- Covers one side of a painting robot's turret; one shape must serve both sides.
- Datum: x along the turret, y up from the shoulder axis, z outward from the rim's plane.
- Underneath: a gear housing of 198 mm radius about the axis, 48 mm high, with a lobe reaching x 278, y -315. Its hub, 84 mm in radius, rises to z 70, and its filler plug at (60, 150) to z 62. A spring pack swings within 90 mm of x = 0, from y 60 down to -435, up to z 149.
- Below y -99 the turret's end covers fill the space up to z 58 at both ends.
- A fixed stop passes under the middle, its top at y -468.
- M8 fixing points: (0, 158) at z 66; (±233, -273) at z 86.
- Overspray, thinner, frequent wiping; Zone 1 vapour. It comes off for oil checks.
- 400 a year.

Three depths follow what lies beneath: a dome 88 mm high over the gear housing, wings 107 mm high, and a bulge of 157 mm over the spring pack. With a 3 mm wall the bulge leaves 5 mm over the pack. The shape is symmetrical about x = 0, so one mould makes both covers.

Polypropylene sheet stands splashes of thinner. For the vapour it must be a permanently dissipative grade, with a surface resistance under 1 GΩ, and earthed through the bare metal of its three seats; a common antistatic additive would be wiped off. At 400 a year, forming needs only a simple mould. The sides lean 3° and the bulge 16° so that the part releases, and wide radii, 55 mm round the crown, keep the sheet from thinning sharply at the edges and wipe clean. Its area still grows by about two thirds, so a 3 mm wall takes 5 mm sheet.

Wells sink to the three fixing points. Their 11 mm holes take steel sleeves, so the screws don't squeeze plastic. The router then trims the sides to z 60 over the end covers and the bulge's hem to y -463, 5 mm above the stop.

CAD program (CadQuery, mm):

```python
"""Domed cover."""

import math
import cadquery as cq

SHOULDER_Z = 660  # the shoulder axis above the robot's floor plate


def polar(r, angle, about=(0, 0)):
    return about[0] + r * math.cos(math.radians(angle)), about[1] + r * math.sin(math.radians(angle))


def heading(a, b):
    return math.degrees(math.atan2(b[1] - a[1], b[0] - a[0]))


COVER_Y, COVER_T, COVER_HOLE = 186, 3, 11
COVER_NOTCH = (60, 563 - SHOULDER_Z)  # depth and top of the notch for the end covers
WING_END, BULGE_END, BULGE_HALF = 226 - SHOULDER_Z, 197 - SHOULDER_Z, 134  # the bulge's hem swings over the stop block
COVER_SCREWS = [((0, 158), 252), ((233, -273), 272), ((-233, -273), 272)]  # place, and its seat's distance from the turret's middle plane; the rim's is COVER_Y
DOME_R, DOME_DROP, DOME_H, COVER_DRAFT, COVER_EDGE, WELL_RIM = 214, 6, 88, 3, 55, 8
WING, WING_H, WING_BLEND = [(316, -520), (316, -84, 64), (180, -6)], 107, 45
CROWN = [(300, DOME_H), (-85, DOME_H, 120), (-185, WING_H, 60), (-600, WING_H)]
BULGE_R, BULGE_H, BULGE_DRAFT, BULGE_EDGE, BULGE_ROOT = 119, 157, 16, 34, 18


def outline(*points):
    """A polygon; a third number rounds that corner."""
    sketch = cq.Sketch().polygon([p[:2] for p in points + points[:1]])
    for x, y, r in (p for p in points if len(p) > 2 and p[2]):
        sketch = sketch.vertices(cq.selectors.NearestToPointSelector((x, y, 0))).fillet(r).reset()
    return sketch


def inset(points, by):
    """An open line of rounded corners (x, y, r), moved to its left."""
    out = []
    for k, p in enumerate(points):
        a, b = heading(points[max(k - 1, 0)], points[max(k, 1)]), heading(points[min(k, len(points) - 2)], points[min(k + 1, len(points) - 1)])
        turn = (b - a + 180) % 360 - 180
        out.append((*polar(by / math.cos(math.radians(turn / 2)), a + turn / 2 + 90, p), p[2] - math.copysign(by, turn) if len(p) > 2 else 0))
    return out


def cover_plan(wall):
    """The wings and the dome's disc, blended into each other."""
    (x0, y0, _), (x1, y1, corner), (x2, y2, _) = inset(WING, wall)
    r = DOME_R - wall
    # where the wing's slanted edge meets the disc
    slant = heading((x1, y1), (x2, y2))
    along = x2 * math.cos(math.radians(slant)) + (y2 + DOME_DROP) * math.sin(math.radians(slant))
    back = along + math.sqrt(r**2 - x2**2 - (y2 + DOME_DROP) ** 2 + along**2)
    x, y = polar(-back, slant, (x2, y2))
    wire = (
        cq.Workplane("XY")
        .moveTo(x0, y0)
        .lineTo(x1, y1)
        .lineTo(x, y)
        .threePointArc((0, r - DOME_DROP), (-x, y))
        .lineTo(-x1, y1)
        .lineTo(-x0, y0)
        .close()
        .val()
    )
    return (
        cq.Sketch()
        .face(wire)
        .vertices("<<Y[1]")
        .fillet(corner)
        .reset()
        .vertices(">Y")
        .fillet(WING_BLEND + wall)
        .reset()
    )


def cover_body(wall=0):
    """The solid under the cover's outer skin, or under its inner one; it runs on past rim and hem."""
    crown = inset(CROWN, wall)
    lean, sunk = math.radians(BULGE_DRAFT), 70
    foot = BULGE_R + (BULGE_H - sunk) * math.tan(lean) - wall / math.cos(lean)
    bulge = (
        cq.Workplane("XY", origin=(0, -(DOME_DROP + 600) / 2, sunk))
        .slot2D(600 - DOME_DROP + 2 * foot, 2 * foot, 90)
        .extrude(BULGE_H - wall - sunk, taper=BULGE_DRAFT)
        .faces(">Z")
        .edges()
        .fillet(BULGE_EDGE - wall)
    )
    profile = cq.Workplane("YZ", origin=(-400, 0, 0)).placeSketch(outline((300, -20), *crown, (-600, -20))).extrude(800)
    body = (
        cq.Workplane("XY", origin=(0, 0, -15))
        .placeSketch(cover_plan(wall))
        .extrude(BULGE_H + 15, taper=COVER_DRAFT)
        .intersect(profile)
    )
    # the rim of the top, without its back edge and the lines across it
    body = (
        body.edges()
        .filter(lambda e: e.Center().z > DOME_H - wall - 1 and (e.geomType() != "LINE" or abs(e.Center().x) > 1))
        .fillet(COVER_EDGE - wall)
    )
    body = body.union(bulge).cut(
        cq.Workplane("XY", origin=(0, BULGE_END - 220, -20)).box(800, 400, 220, centered=(True, True, False))
    )
    flanks = [f for f in body.faces().vals() if abs(f.normalAt().z - math.sin(lean)) < 0.001]
    root = [e for f in flanks for e in f.Edges() if e.BoundingBox().zmax < WING_H + 1]
    body = body.newObject(root).fillet(BULGE_ROOT + wall)
    for at, y in COVER_SCREWS:
        well = inset([(-10, 0), (16.5, 0, 5), (30, 50)], -wall)
        body = body.cut(
            cq.Workplane("XZ", origin=(*at, y - COVER_Y + COVER_T))
            .placeSketch(outline((0, -wall), (*well[1][:2], 5 + wall), well[2], (0, well[2][1])))
            .revolve(360, (0, 0, 0), (0, 1, 0))
        )
        cone = min(body.faces("%CONE").vals(), key=lambda f: math.dist(f.BoundingBox().center.toTuple()[:2], at))
        low = cone.BoundingBox().zmin
        body = body.newObject([e for e in cone.Edges() if e.BoundingBox().zmin > low + 1]).fillet(WELL_RIM - wall)
    return body


def hem():
    """What is trimmed off the cover's lower edge."""
    return outline((-400, WING_END), (-BULGE_HALF, WING_END, 7), (-BULGE_HALF + 8, BULGE_END, 20), (BULGE_HALF - 8, BULGE_END, 20), (BULGE_HALF, WING_END, 7), (400, WING_END), (400, -600), (-400, -600))


notch = (
    cq.Workplane("XY", origin=(-400, -600, -20))
    .box(800, COVER_NOTCH[1] + 600, COVER_NOTCH[0] + 20, centered=False)
    .edges("|X")
    .fillet(3)
)
holes = cq.Workplane("XY").pushPoints([at for at, _ in COVER_SCREWS]).circle(COVER_HOLE / 2).extrude(200)

result = (
    cover_body()
    .cut(cq.Workplane("XY", origin=(0, 0, -20)).placeSketch(hem()).extrude(220))
    .cut(cq.Workplane("XY", origin=(0, 0, -20)).box(800, 1200, 20, centered=(True, True, False)))
    .cut(cover_body(COVER_T))
    .cut(notch)
    .cut(holes)
)
```
